Design a robot's forearm: it rolls on a reducer at its rear and holds the bending wrist in a fork. Origin: wrist centre. z is the roll axis, forward; x the bend axis.

- Roll reducer: output face z −142, 50 mm across, eight M3 on 44 mm, 3 mm dowel slot between two of them; harness through its centre in a 15.5 mm sleeve.
- Link behind: ends at z −136, 73 mm mouth.
- Wrist: 54 wide, 41 mm radius.
- Bend reducer: body 55, flange 70 seated at x −34.5, M3 on 63 mm.
- Pivot: pilot 38, seat x 34.5, four M3 on 47 mm.
- Stop pin: 10 mm, x 28 to 38, at z −29; bears 0.7 kN.
- Motor: 40 square, 76 long, axis y −12, z −80.5; its plate bears at x −34.5.
- Valve plate: 48 × 36, at y 41, z −80.
- User socket: flange 32 × 22, at x 13, y 41, z −116; 15 mm hole, two M3 24 mm apart.
- Side covers: seated at x ±38, from z −131 forward; six M3 each, of which two at −x go into the bend reducer's flange.
- Fork plate: 53 × 63, on the fork's root at z −55, four M3 on 24 × 55 mm; it closes the way to the roll reducer's screws.

Peak torques: roll 23 N m, bend 19 N m. Motor and plugs need side access. 1,500 yearly.

Motor, harness and valves all sit inside, so the forearm is a thin shell: A356, gravity cast round a sand core, with 3.5 mm walls. Both sides are open for access, and these openings also hold the core. T6 comes before milling.

The fork's faces stand 56 mm apart, 1 mm clear of the wrist on each side. Its tines are 6.5 mm thick at the seats. The reducer's 55 mm bore and the pivot's 38 mm bore are finished in line, as both carry the same axis.

At the rear a neck reaches through the other link's mouth to the reducer. The screws clamp 6 mm of metal; at peak each sees 23/0.022/8 = 0.13 kN. A shallow 50 mm recess centres the neck, and a dowel clocks it.

The stop pin's boss has about 9 mm of metal on each side, where the load bears. A cast horn near the hub gives the harness a tie point just past the roll joint. The valves get a milled seat on the back.

The part in CadQuery (millimetres):

```python
"""Forearm. J4 is its roll joint, and J5 the wrist's bend."""

import math
import cadquery as cq

FOREARM_LENGTH = 300
FOREARM_ROWS = ((-139, 44.5, 43, 43, 14, 5, 5), (-90, 51, 42.5, 42.5, 13, 8, 4), (0, 51, 41.5, 41.5, 12, 8, 3))
STOCK = 1.5  # cast on to each machined face
PRINT = 12  # how far a core runs on outside its casting
LEAD_IN = 0.5
DRIVEN = 0.02  # a hole under the size of the m6 pin that is driven into it
SEAM = 0.3
SCREW, PITCH, CLEARANCE = 3, 0.5, 3.4
BOSS_D = 9
TIE_BAR = 8
TIE_BRIDGE = 5.5
BULKHEAD = (129, 136)  # in the link behind, carries the J4 reducer; counts from the elbow's axis, FOREARM_LENGTH behind the wrist centre
FOREARM_END, FOREARM_WALL, FOREARM_FLOOR, FORK_ROOT = -135, 3.5, -136, -55
FORK_IN, FORK_RELIEF, FORK_FLOOR, FORK_SPLIT, FORK_COVER_END = 28, 31, 34.5, 38, -131
J5_MOTOR_AT, J5_PLATE_SCREWS = (-12, -80.5), [(15, -93), (15, -68)]
FOREARM_TIE_AT, TIE_HORN, FORK_TIE_AT = (22, 22, -113), 10.5, (24, -30)
FOREARM_TOP, USER_SOCKET_AT, VALVE_AT = 41, (13, -116), (0, -80)
SOCKET_PITCH, VALVE_PITCH = 24, (40, 24)
FORK_PLATE_SIZE, FORK_PLATE_PITCH = (53, 63), (24, 55)
J5_D = 55
J5_FLANGE_D = 70
J5_PCD = 63
MOTOR_SQUARE = 40
J4_HUB, J4_HUB_PCD, J4_HUB_SCREWS, J4_HEIGHT = 50, 44, 8, 22
J4_SLEEVE_SEAT = 15.5
PIVOT_PILOT, PIVOT_FLANGE, PIVOT_PCD = 38, 54, 47
STOP_D, STOP_RADIUS = 10, 29
STOP_FLANK = 7.5
STOP_WALL = 3.5
COVER_HALF = 52


def polar(r, angle, centre=(0, 0)):
    return centre[0] + r * math.cos(math.radians(angle)), centre[1] + r * math.sin(math.radians(angle))


def ring(pcd, angles):
    """A bolt circle, by its angles."""
    return [polar(pcd / 2, a) for a in angles]


def span(u0, u1, v0, v1, r=0):
    return [(u0, v0, r), (u1, v0, r), (u1, v1, r), (u0, v1, r)]


def oblong(size, r=0, centre=(0, 0)):
    return span(centre[0] - size[0] / 2, centre[0] + size[0] / 2, centre[1] - size[1] / 2, centre[1] + size[1] / 2, r)


def grid(pitch, centre=(0, 0)):
    return [c[:2] for c in oblong(pitch, 0, centre)]


def pair(pitch, centre=(0, 0)):
    return [(centre[0] + way * pitch / 2, centre[1]) for way in (-1, 1)]


def together(tools):
    """Several tools on one Workplane, to cut in a single step."""
    return cq.Workplane().newObject([solid for tool in tools for solid in tool.solids().vals()])


def prism(plane, corners, w0, w1):
    """A right-angled outline through corners (u, v, radius), extruded from w0 to w1 along the plane's normal."""
    points, bends = [cq.Vector(u, v) for u, v, _ in corners], []
    for k, (here, (_, _, r)) in enumerate(zip(points, corners)):
        back, on = (points[k - 1] - here).normalized(), (points[(k + 1) % len(points)] - here).normalized()
        bends.append((here + back * r, here + (back + on) * (r * (1 - math.sqrt(0.5))), here + on * r, r))
    profile = cq.Workplane(plane).workplane(offset=w0).moveTo(bends[0][0].x, bends[0][0].y)
    last = bends[0][0]
    for start, middle, end, r in bends:
        if (start - last).Length > 1e-6:
            profile = profile.lineTo(start.x, start.y)
        if r:
            profile = profile.threePointArc((middle.x, middle.y), (end.x, end.y))
        last = end
    return profile.close().extrude(w1 - w0)


def block(x0, x1, y0, y1, z0, z1):
    return prism("XY", span(x0, x1, y0, y1), z0, z1)


def rod(plane, d, w0, w1, centre=(0, 0)):
    base = cq.Plane.named(plane)
    turned = cq.Plane(base.toWorldCoords((centre[0], centre[1], w0)), xDir=base.xDir + base.yDir * 0.1, normal=base.zDir)
    return cq.Workplane(turned).circle(d / 2).extrude(w1 - w0)


def rods(plane, d, w0, w1, points):
    return together([rod(plane, d, w0, w1, p) for p in points])


def tapped(plane, points, face, depth):
    """Tapped holes from face; the sign of depth is the way they run along the plane's normal."""
    way = math.copysign(1, depth)
    return together([rods(plane, SCREW, face, face + depth, points),
                     rods(plane, SCREW - PITCH, face + way, face + depth + way * 2 * PITCH, points)])


def lead_in(d, mouth, out):
    """The chamfer at a bore's mouth."""
    mouth, out = cq.Vector(*mouth), cq.Vector(*out)
    return cq.Workplane(obj=cq.Solid.makeCone((d - LEAD_IN) / 2, (d + 4 * LEAD_IN) / 2, 2.5 * LEAD_IN, mouth - out * (1.5 * LEAD_IN), out))


def half_section(z, wide, deep, corner, side_crown, face_crown, way):
    """Five tangent bows from one side, over the back (way 1) or the front, to the other."""
    s, f = math.radians(side_crown), math.radians(face_crown)
    cx = (wide - corner - math.tan(s / 2) * (deep - corner)) / (1 - math.tan(s / 2) * math.tan(f / 2))
    cy = deep - corner - math.tan(f / 2) * cx
    right = [(wide, 0, 0), *((*polar(corner, a, (cx, cy)), a) for a in (side_crown, 90 - face_crown))]
    marks = [(cq.Vector(way * x, way * y, z), cq.Vector(*polar(way, a + 90)), a) for x, y, a in right + [(-x, y, 180 - a) for x, y, a in right[::-1]]]
    edges = []
    for (p, out, a), (q, on, b) in zip(marks, marks[1:]):
        h = (q - p).Length / 3 / math.cos(math.radians(b - a) / 4) ** 2
        edges.append(cq.Edge.makeBezier([p, p + out * h, q - on * h, q]))
    return edges


def skin_slope(k, i):
    rates = [(b[i] - a[i]) / (b[0] - a[0]) for a, b in zip(FOREARM_ROWS, FOREARM_ROWS[1:])]
    before, after = [rates[0], *rates, 0][k:k + 2]
    return 2 * before * after / (before + after) if before * after > 0 else 0


def skin_row(z):
    k = min(sum(r[0] <= z for r in FOREARM_ROWS), len(FOREARM_ROWS) - 1) - 1
    a, b = FOREARM_ROWS[k:k + 2]
    h = b[0] - a[0]
    t = (z - a[0]) / h
    return [(1 - t) ** 2 * ((1 + 2 * t) * a[i] + t * h * skin_slope(k, i)) + t * t * ((3 - 2 * t) * b[i] + (t - 1) * h * skin_slope(k + 1, i)) for i in range(1, 7)]


def skin(wall=0):
    """The link's outside: a loft through its rows, closed at the joint by turning the last section about that joint."""
    z0, z1, sections = FOREARM_ROWS[0][0], FOREARM_ROWS[-1][0], []
    count = max(round((z1 - z0) / 16), 6)
    for z in (z0 + (z1 - z0) * k / count for k in range(count + 1)):
        wide, front, back, corner, *crowns = skin_row(z)
        over, under = [half_section(z, wide - wall, deep - wall, max(corner - wall, 2), *crowns, way) for deep, way in ((back, 1), (front, -1))]
        sections.append(cq.Wire.assembleEdges(over + under))
    loft = cq.Solid.makeLoft(sections)
    half = cq.Wire.assembleEdges(over + [cq.Edge.makeLine(over[-1].endPoint(), over[0].startPoint())])
    dome = cq.Solid.revolve(half, [], 180, cq.Vector(0, 0, z1), cq.Vector(1, 0, z1))
    faces = cq.Workplane(obj=loft).faces("not >Z").vals() + cq.Workplane(obj=dome).faces("not %PLANE").vals()
    return cq.Workplane(obj=cq.Solid.makeSolid(cq.Shell.makeShell(faces)).fix())


J4_OUTPUT = BULKHEAD[1] + J4_HEIGHT - FOREARM_LENGTH
FORK_RIM_SCREWS = pair(64, (0, -123)) + pair(68, (0, -50))
FORK_TOP_SCREWS = ring(J5_PCD, (30, 150))
J5_SCREWS = ring(J5_PCD, (-45, 0, 60, 90, 120, 180, 225))

# Half the width of the fork's boss round the stop pin, and its two ends from the joint's axis
boss_half, boss_near, boss_far = STOP_D / 2 + STOP_FLANK, PIVOT_PILOT / 2 + 0.8, STOP_RADIUS + STOP_D / 2 + STOP_WALL


def stop_boss():
    """Its far corners are round, to clear the cover."""
    half, near, far = boss_half + STOCK, STOCK - boss_near, -boss_far - STOCK
    return prism("YZ", [(-half, near, 2), (half, near, 2), (half, far, half - 1), (-half, far, half - 1)], FORK_FLOOR, FORK_SPLIT + STOCK)


def cored_room():
    dish = J4_HUB + 1.5
    fork = block(-FORK_FLOOR - STOCK, FORK_FLOOR + STOCK, -50, 50, FORK_ROOT - 4, 50)
    motor_wall = block(-FORK_FLOOR - STOCK, -FORK_IN - 1, -50, 22, -108, FORK_ROOT).cut(
        prism("YZ", oblong((MOTOR_SQUARE + 2, MOTOR_SQUARE + 4), 4, J5_MOTOR_AT), -50, 0))
    end_wall = block(-60, 60, -50, 50, -150, FOREARM_END + 5)
    top_pad = block(-26, 30, FOREARM_TOP - 5, 50, FOREARM_END, FORK_ROOT)
    bosses = [rods("YZ", BOSS_D, -FORK_IN - 2, -FORK_SPLIT - 2, FORK_RIM_SCREWS[2:]),
              rods("YZ", BOSS_D, FORK_IN + 2, FORK_SPLIT + 2, FORK_RIM_SCREWS[2:] + FORK_TOP_SCREWS)]
    corners = [prism("YZ", oblong((18, 18), 4, (y + math.copysign(4.5, y), z - 4.5)), way * (FORK_IN + 3), way * (FORK_SPLIT + 2))
               for way in (-1, 1) for y, z in FORK_RIM_SCREWS[:2]]
    x, y, z = FOREARM_TIE_AT  # a post, and on it a horn with a head, beside the way to the hub screws
    tie = [rod("XY", TIE_BAR, FOREARM_END, z + 4, (x + TIE_HORN, y + 2.5)),
           rod("YZ", TIE_BRIDGE, x, x + TIE_HORN, (y, z)),
           rod("YZ", TIE_BAR + 1, x - 3, x, (y + 2, z))]
    return (
        skin(FOREARM_WALL)
        .cut(together([fork, motor_wall, end_wall, top_pad, stop_boss(), *bosses, *corners]))
        .union(rod("XY", dish, FOREARM_FLOOR + STOCK, FOREARM_END + 6))
        .cut(together(tie))
    )


def cast_forearm():
    """As cast: the outer body, less the cored room and the openings through which the core is held."""
    neck, dish = J4_HUB + 10, J4_HUB + 1.5
    gap = prism("XZ", span(-FORK_RELIEF, FORK_RELIEF, FORK_ROOT + 1, 60, 3), -55, 55).cut(
        together([rod("YZ", 85, way * FORK_IN, way * 40) for way in (-1, 1)]))
    behind = block(-55, 55, -52, 52, J4_OUTPUT - PRINT, FOREARM_END - STOCK).cut(rod("XY", neck, J4_OUTPUT - 2 * STOCK, FOREARM_END))
    cover_opening = span(-COVER_HALF, COVER_HALF, FORK_COVER_END - SEAM + STOCK, COVER_HALF)
    openings = [
        gap, behind, rod("XY", dish, FORK_ROOT - 6, FORK_ROOT + 3),
        prism("XZ", oblong((32, 28), 3, VALVE_AT), -30, -FOREARM_TOP - PRINT),
        rod("YZ", J5_D - 2 * STOCK, -FORK_SPLIT, 0), rod("YZ", PIVOT_PILOT - 2 * STOCK, 0, FORK_SPLIT),
        *(prism("YZ", cover_opening, way * (FORK_SPLIT + STOCK), way * (FORK_SPLIT + 22 + PRINT)) for way in (-1, 1))]
    return (
        skin()
        .union(rod("XY", neck + 1, J4_OUTPUT - 4, FOREARM_END), clean=False)
        .cut(together([cored_room(), *openings]), clean=False)
    )


def hub_cuts():
    neck = J4_OUTPUT - STOCK
    return [
        # neck and end face
        rod("XY", J4_HUB + 14, neck, neck - 2 * STOCK),
        cq.Workplane("XY", origin=(0, 0, FOREARM_END)).circle(54 + 10).circle(39.5 - 10).extrude(-10),
        # hub pilot
        rod("XY", J4_HUB, neck, J4_OUTPUT), lead_in(J4_HUB, (0, 0, neck), (0, 0, -1)),
        # sleeve seat and its screws
        rod("XY", J4_SLEEVE_SEAT, J4_OUTPUT, J4_OUTPUT + 8.5),
        tapped("XY", pair(J4_SLEEVE_SEAT + 10), J4_OUTPUT, 8.5),
        # hub screws, and the face under their heads
        rods("XY", CLEARANCE, J4_OUTPUT, J4_OUTPUT + 8.5, ring(J4_HUB_PCD, [360 * k / J4_HUB_SCREWS for k in range(J4_HUB_SCREWS)])),
        rod("XY", J4_HUB, FOREARM_FLOOR, FOREARM_FLOOR + 2 * STOCK),
        # hub dowel, midway between two of the screws
        rod("XY", SCREW - DRIVEN, J4_OUTPUT, FOREARM_FLOOR + STOCK + 0.5, polar(J4_HUB_PCD / 2, 180 / J4_HUB_SCREWS))]


def cover_cuts():
    end, half = FORK_COVER_END - SEAM, COVER_HALF
    seat = [(-half, end, 10), (half, end, 10), (half, half, half), (-half, half, half)]
    return [
        *(prism("YZ", seat, way * FORK_SPLIT, way * (FORK_SPLIT + 24)) for way in (-1, 1)),
        tapped("YZ", FORK_RIM_SCREWS, -FORK_SPLIT, 4.5),
        tapped("YZ", FORK_RIM_SCREWS + FORK_TOP_SCREWS, FORK_SPLIT, -4.5)]


def reducer_cuts():
    floor = -FORK_FLOOR
    return [
        # reducer seat, bore and screws
        rod("YZ", J5_FLANGE_D + 1, floor, floor - 11),
        rod("YZ", J5_D, floor, floor + 8), lead_in(J5_D, (floor, 0, 0), (-1, 0, 0)),
        tapped("YZ", J5_SCREWS, floor, 8),
        # room for the cover screws' tips
        rods("YZ", CLEARANCE, floor, floor + 1.5, FORK_TOP_SCREWS),
        # motor plate seat and screws
        prism("YZ", span(-34, 24, -104, -57, 4), floor, floor - 3),
        tapped("YZ", J5_PLATE_SCREWS, floor, 7)]


def trunnion_cuts():
    """In the fork: the trunnion's seat, which is flat toward the stop pin, and the pin's."""
    half, flat = PIVOT_FLANGE / 2 + 0.5, -boss_near
    return [
        prism("YZ", [(-half, half, half), (half, half, half), (half, flat, STOP_D - 2), (-half, flat, STOP_D - 2)], FORK_FLOOR, FORK_SPLIT + 2),
        rod("YZ", PIVOT_PILOT, FORK_FLOOR, FORK_FLOOR - 8),
        tapped("YZ", ring(PIVOT_PCD, (45, 135, 225, 315)), FORK_FLOOR, -8),
        # stop pin seat and stop pin
        prism("YZ", oblong((2 * boss_half + 10, boss_far - boss_near + 10), 8, (0, -(boss_near + boss_far) / 2)), FORK_SPLIT, FORK_SPLIT + 2 * STOCK),
        rod("YZ", STOP_D, FORK_SPLIT, FORK_IN - 1, (0, -STOP_RADIUS)),
        # tie mount screw
        tapped("YZ", [FORK_TIE_AT], FORK_FLOOR + STOCK, -4.5)]


def top_and_root_cuts():
    top = -FOREARM_TOP  # along the normal of XZ, which is -Y
    return [
        # valve seat and screws
        prism("XZ", oblong((49, 37), 4, VALVE_AT), top, top - 2 * STOCK),
        tapped("XZ", grid(VALVE_PITCH, VALVE_AT), top, 6),
        # socket seat, socket and screws
        prism("XZ", oblong((33, 23), 4, USER_SOCKET_AT), top, top - 2 * STOCK),
        rod("XZ", 15, top, top + 6, USER_SOCKET_AT),
        tapped("XZ", pair(SOCKET_PITCH, USER_SOCKET_AT), top, 6),
        # fork plate seat and screws
        prism("XY", oblong((FORK_PLATE_SIZE[0] + 1, 104), 10), FORK_ROOT, FORK_ROOT + 2 * STOCK),
        tapped("XY", grid(FORK_PLATE_PITCH), FORK_ROOT, -5)]


casting = cast_forearm()
cuts = hub_cuts() + cover_cuts() + reducer_cuts() + trunnion_cuts() + top_and_root_cuts()

result = casting.cut(together(cuts))
```
